The striker of a snap mouse trap turns on a 2 mm axle, with room for its bearings between 18 and 20.4 mm to either side of the middle; from the axle's centre, x forward and z up, a catch holds its rear setting bar, 2 mm thick, at x -43.7, z 7.4 against 13 N, and two springs lift its sides about 23 mm behind the axle. Released, it swings 79 degrees forward, its legs pass a pedal 35.2 mm wide, and its front bar strikes 46 mm from the axle and clamps with 6.3 N; a thumb may press the setting bar with 20 N. It must stay below z 54 and within 55 mm of width, resist damp and rinsing, and survive 500 blows, and the maker's benders, which need an inside radius of 0.6 wire diameters in hard wire and hold 0.3 mm, must supply 500,000 a year.

One wire can be both loops and both bearings, so I bend it from a single length of 2 mm stainless 304. Clamping puts 3.15 N × 46.2 mm / 0.785 mm³ = 185 MPa into each side at the axle, and the blow adds to it. Annealed 304 has too little in hand, so the wire is hard-drawn, with 1,000 MPa yield, and bent cold.

Each bearing is a half-turn eye with a 1.2 mm inside radius, the tightest the bender makes. A half turn alone would let the axle out, so a second bend of 40 degrees brings the rear leg forward over it. The mouth left is 1.3 mm, well under the axle's 2 mm even with 0.3 mm of scatter.

The legs stand 19.1 mm out, 0.5 mm clear of the pedal on each side, with a slight outward kink. The ends meet in the middle of the front bar and are butt welded, which leaves a bead 2.8 mm across and closes the frame.

CAD program (CadQuery, mm):

```python
"""Striker."""

from math import cos, radians, sin, tan
import cadquery as cq

WIRE_D, BEND_R, LOOP_Y = 2, 2.5, 19.1
EYE_R, PINCH_L, EYE_PINCH, KNEE_L = 2.2, 0.9, 40, 6.3  # each eye is a half turn, pinched shut over the axle by a second bend
STRIKE_LEAN, STRIKE_L = 7.8, 46.2
KINK_FROM, KINK_TO, KINK_Y = 15.3, 21, 22
SET_X, SET_Z = -43.7, 7.4
WELD_D, WELD_L = 2.8, 3  # the upset of the butt weld that closes the frame


def leaning(angle):
    """The upward direction, leant towards +x by the angle."""
    return cq.Vector(sin(radians(angle)), 0, cos(radians(angle)))


Y = cq.Vector(0, 1, 0)
UP_STRIKE = leaning(STRIKE_LEAN)
EYE_FRONT = leaning(STRIKE_LEAN + 90) * EYE_R
STRIKE_BAR = EYE_FRONT + UP_STRIKE * STRIKE_L
SET_BAR = cq.Vector(SET_X, 0, SET_Z)


def bent(*corners, radius):
    """The centre line of a wire through these corners, each bent to the radius."""
    edges = []
    start = corners[0]
    for before, corner, after in zip(corners, corners[1:], corners[2:]):
        way_in, way_out = (corner - before).normalized(), (after - corner).normalized()
        setback = radius * tan(way_in.getAngle(way_out) / 2)
        bend_start, bend_end = corner - way_in * setback, corner + way_out * setback
        edges.append(cq.Edge.makeLine(start, bend_start))
        edges.append(cq.Edge.makeTangentArc(bend_start, way_in, bend_end))
        start = bend_end
    edges.append(cq.Edge.makeLine(start, corners[-1]))
    return edges


def striker_path():
    """From the weld in the middle of the strike bar down one side, round its eye and back to the middle of the set bar."""
    side = Y * LOOP_Y
    front, rear = side + EYE_FRONT, side - EYE_FRONT
    pinch = rear + UP_STRIKE * PINCH_L
    knee = pinch + leaning(STRIKE_LEAN + EYE_PINCH) * KNEE_L
    midway = (knee + SET_BAR + side) * 0.5
    return cq.Wire.assembleEdges(
        bent(STRIKE_BAR, STRIKE_BAR + side, EYE_FRONT + UP_STRIKE * KINK_TO + Y * KINK_Y,
             front + UP_STRIKE * KINK_FROM, front, radius=BEND_R)
        + [cq.Edge.makeThreePointArc(front, side - UP_STRIKE * EYE_R, rear)]
        + bent(rear, pinch, knee, midway, radius=EYE_R)
        + bent(midway, SET_BAR + side, SET_BAR, radius=BEND_R)
    )


weld = (
    cq.Workplane("ZX", origin=STRIKE_BAR.toTuple())
    .circle(WELD_D / 2)
    .extrude(WELD_L / 2, both=True)
)

result = (
    cq.Workplane("ZX", origin=STRIKE_BAR.toTuple())
    .circle(WIRE_D / 2)
    .sweep(striker_path(), isFrenet=True, transition="transformed")
    .mirror("XZ", (0, 0, 0), union=True)
    .union(weld)
)
```
